The bumper of a driverless cart is a steel box section, open at both ends. Its ends pass people's legs, so they need closing.

- The section is 100 x 45 mm outside with a 4 mm wall and 6 mm corner radii.
- Its broad top wall has two tapped M4 holes at each end, on the wall's centre line, 29 and 74 mm from the end. Screws put in there reach 6 mm below the wall, and must keep the closure from coming out.
- The closure may add no more than 7 mm to the bar's length.
- It must have no sharp edge, tolerate knocks, and come off for access to the cables inside.
- Indoor use. Four per cart makes 180 a year, and no mould will be made.

With no mould, and a shape that is part cover and part hollow plug, I print it in PA12 powder. The nylon is tough enough for knocks, and it needs no supports inside the plug.

The cover matches the bar's outline, 100 x 45 mm, and is 6 mm thick with its outer edge rounded by 2 mm. The plug behind it is 95 mm deep, so that it reaches past both screws and can rock by little more than 1 degree. It is 2 mm smaller than the bar's nominal inside in each direction, and its inner end is chamfered to start easily. A play of 0.6 mm would be too small for a welded section as it comes from the mill: walls 10% too thick, which are allowed, take 0.8 mm from the inside, and an outside at its lower limit takes up to 0.8 mm more. Together that is 1.6 mm, which leaves 0.4 mm. The weld seam stands up in there too, so I ask the bar's designer to have it ground flush over the last 100 mm of each end, until a cap slides in. With its play the cap can sit 1 mm low and bare the bar's upper edge, so I also ask for the outer edges of the bar's ends to be rounded by 1 mm.

The screws thread into the steel, not the nylon. Their tips stand in 4.6 mm holes in the plug's 3 mm wall and lock it like pins. With the plug lying on the bar's lower wall, the gap above it takes 2 mm of their 6 mm, and the other 4 mm still pass right through the plug's wall. The holes go through both broad walls, so the cap fits either way up and one part serves all four ends. The plug is hollow to save powder and to leave room for cables.

The model, in build123d:

```python
"""Bumper cap. The bar's end lies on z = 0; the screws' tips stand in its holes."""

from build123d import *

WIDTH = 1400
BAR_W = 100
BAR_H = 45
BAR_WALL = 4
BAR_R = 6
CAP_T, CAP_DEPTH, CAP_SCREW_Y = 6, 95, (620, 665)
PLUG_PLAY = 2  # the mill's tolerances can take 1.6 from the bar's inside; its seam is ground flush
BAR_L = WIDTH - 2 * CAP_T
X, Y, Z = Vector(1, 0, 0), Vector(0, 1, 0), Vector(0, 0, 1)
UNDER_TOP = (Align.CENTER, Align.CENTER, Align.MAX)


def at(origin, x=X, z=Z):
    """The place with that origin and those axes."""
    return Location(Plane(Vector(origin), x_dir=x, z_dir=z))


def axial(origin, z):
    """The place of a round piece whose axis points along z."""
    return at(origin, Y if abs(Vector(z).normalized().X) > 0.99 else X if abs(Vector(z).X) < 0.01 else Z, z)


def drilled(places, diameter, depth):
    """Holes that go into the piece against each place's z."""
    with Locations(*places):
        Cylinder(diameter / 2, depth, align=UNDER_TOP, mode=Mode.SUBTRACT)


def box_section(width, height, wall, radius, plane=Plane.XY):
    with BuildSketch(plane) as section:
        RectangleRounded(width, height, radius)
        RectangleRounded(width - 2 * wall, height - 2 * wall, radius - wall, mode=Mode.SUBTRACT)
    return section.sketch


w, h = BAR_W - 2 * BAR_WALL - PLUG_PLAY, BAR_H - 2 * BAR_WALL - PLUG_PLAY
with BuildPart() as cap:
    with BuildSketch():
        RectangleRounded(BAR_W, BAR_H, BAR_R)
    extrude(amount=CAP_T)
    fillet(cap.edges().group_by(Axis.Z)[-1], 2)
    extrude(box_section(w, h, 3, 4), -CAP_DEPTH)
    chamfer(cap.faces().sort_by(Axis.Z)[0].outer_wire().edges(), 1)
    drilled([axial((0, h / 2, y - BAR_L / 2), Y) for y in CAP_SCREW_Y], 4.6, h)

result = cap.part
```
